Optical floor sensors guard a cleaning robot's drive wheels against stair edges, and each has to look straight down with its axis 50 mm out from an upright steel face, which offers two M5 threads 20 mm apart and 17 mm above the sensor's seat. The sensor weighs 35 g, snaps from above into a 28 mm hole in 3 mm sheet and has a 31 mm flange; on either side a tyre's flank may run only 22 mm from its axis. We need 6,000 a year, for a place that is splashed with dirty water and where a mop handle may knock the sensor downward with 100 N.

The sensor's snap asks for 3 mm sheet, so the whole bracket is one 3 mm angle in S235, laser cut with a single bend and powder coated against the splashes. It is 38 mm wide. That leaves 5 mm of metal beside the 28 mm hole, covers the flange, and stays 3 mm clear of the tyre on either side, so one bracket serves left and right.

The level leg runs 20 mm past the sensor's axis. The upright leg rises 30 mm above the seat and has two 5.5 mm holes. The weakest section is across those holes, where 27 mm of width is left. A 100 N knock gives 100 × 50 = 5,000 N mm there, and 5,000 / (27 × 3² / 6) = 123 MPa, about half of the yield strength.

The part in CadQuery (millimetres):

```python
"""Sensor bracket."""

import cadquery as cq

EYE_REACH = 50  # of a floor sensor's bracket; one looks down outside each drive wheel, and one behind it
EYE_SCREWS = [(10, 17), (-10, 17)]
CLEARANCE = {2.9: 3.4, 3: 3.4, 4: 4.5, 4.8: 5.5, 5: 5.5, 6: 6.6, 8: 9, 12: 13.5}

# A length of bent sheet, 3 thick, with an inner bend radius of 3
bracket = (
    cq.Workplane("YZ")
    .moveTo(-EYE_REACH, 30)
    .lineTo(-EYE_REACH, 3)
    .tangentArcPoint((6 - EYE_REACH, -3), relative=False)
    .lineTo(20, -3)
    .lineTo(20, 0)
    .lineTo(6 - EYE_REACH, 0)
    .tangentArcPoint((3 - EYE_REACH, 3), relative=False)
    .lineTo(3 - EYE_REACH, 30)
    .close()
    .extrude(19, both=True)
)

bracket = bracket.cut(cq.Workplane("XY").circle(28 / 2).extrude(-3))
bracket = bracket.cut(
    cq.Workplane("XZ", origin=(0, 3 - EYE_REACH, 0))
    .pushPoints(EYE_SCREWS)
    .circle(CLEARANCE[5] / 2)
    .extrude(3)
)

result = bracket
```
